Staff who service a meter's plug-in radio judge it by four lamps, which must be visible through the radio's closed cover. That cover is polycarbonate, 2.5 mm thick, with a single round-ended slot of 27 x 3.8 mm; the lamps stand in a row along the slot's centre line, 7.3 mm apart and symmetrical about its middle, on a board 12.5 mm behind the cover's inner face. The cover is lifted straight off and put back in the field, taking this part with it, and the slot must stay closed to IP54; 200,000 a year are made.

Here one slot serves four lamps, so the part has to close the slot and still keep the lamps apart. It is moulded in smoked polycarbonate and welded to the cover by ultrasound, as both are of one polymer.

Its flange, 30.2 x 7 mm and 1.2 mm thick, overlaps the slot by 1.6 mm. A ridge 0.3 mm high, 0.9 mm outside the slot, melts into an unbroken seal.

The body in the slot has 0.1 mm of play all round and ends 0.6 mm below the cover's face. Over each lamp a 3 mm disc rises 0.4 mm further, still 0.2 mm below that face.

Four legs, 2.8 mm thick at the root, lead the light from the lamps. They stand parallel to the way the cover comes off and end 1.9 mm from the board after welding, so the cover can be replaced without striking the lamps. Their 1 degree of taper frees them from the mould.

The part in CadQuery (millimetres):

```python
"""Module lens."""

import math
import cadquery as cq

FRONT = 63
WALL = 2.5
DRAFT = 1
PLAY = 0.2
ROOF = FRONT - WALL
LENS_T = 1.2
SLOT = (27, 3.8)
SLOT_LAMPS = [(7.3 * (i - 1.5), 0) for i in range(4)]
RIDGE_W, RIDGE_H = 0.5, 0.3  # energy directors of the ultrasonic welds, drawn before they melt flat
LENS_Z = ROOF - RIDGE_H
BOARD_Z = 46.4
BOARD_T = 1.6
BOARD_TOP = BOARD_Z + BOARD_T


def downward(z):
    """A workplane at height z that faces down."""
    return cq.Workplane(cq.Plane(origin=(0, 0, z), xDir=(1, 0, 0), normal=(0, 0, -1)))


def oval(size, grow=0):
    return size[0] + 2 * grow, size[1] + 2 * grow


def director(z, size, grow):
    """The ridge that starts an ultrasonic weld, along the oval of that size and grow."""
    inner = grow + RIDGE_H * math.tan(math.radians(30)) - RIDGE_W / 2
    ridge = (
        cq.Workplane("XY", origin=(0, 0, z))
        .slot2D(*oval(size, grow + RIDGE_W / 2))
        .extrude(RIDGE_H, taper=30)
    )
    return ridge.cut(downward(z + RIDGE_H).slot2D(*oval(size, inner)).extrude(RIDGE_H, taper=30))


def light_legs(places, d, clear=1.6):
    length = LENS_Z - LENS_T - BOARD_TOP - clear
    return downward(-LENS_T).pushPoints(places).circle(d / 2).extrude(length, taper=DRAFT)


lens = (
    cq.Workplane("XY")
    .slot2D(*oval(SLOT, 1.6))
    .extrude(-LENS_T)
    .union(cq.Workplane("XY").slot2D(*oval(SLOT, -0.1)).extrude(WALL - 0.6))
    .union(cq.Workplane("XY").pushPoints(SLOT_LAMPS).circle(3 / 2).extrude(WALL - PLAY))
    .union(light_legs(SLOT_LAMPS, 2.8))
    .union(director(0, SLOT, 0.9))
)

result = lens
```
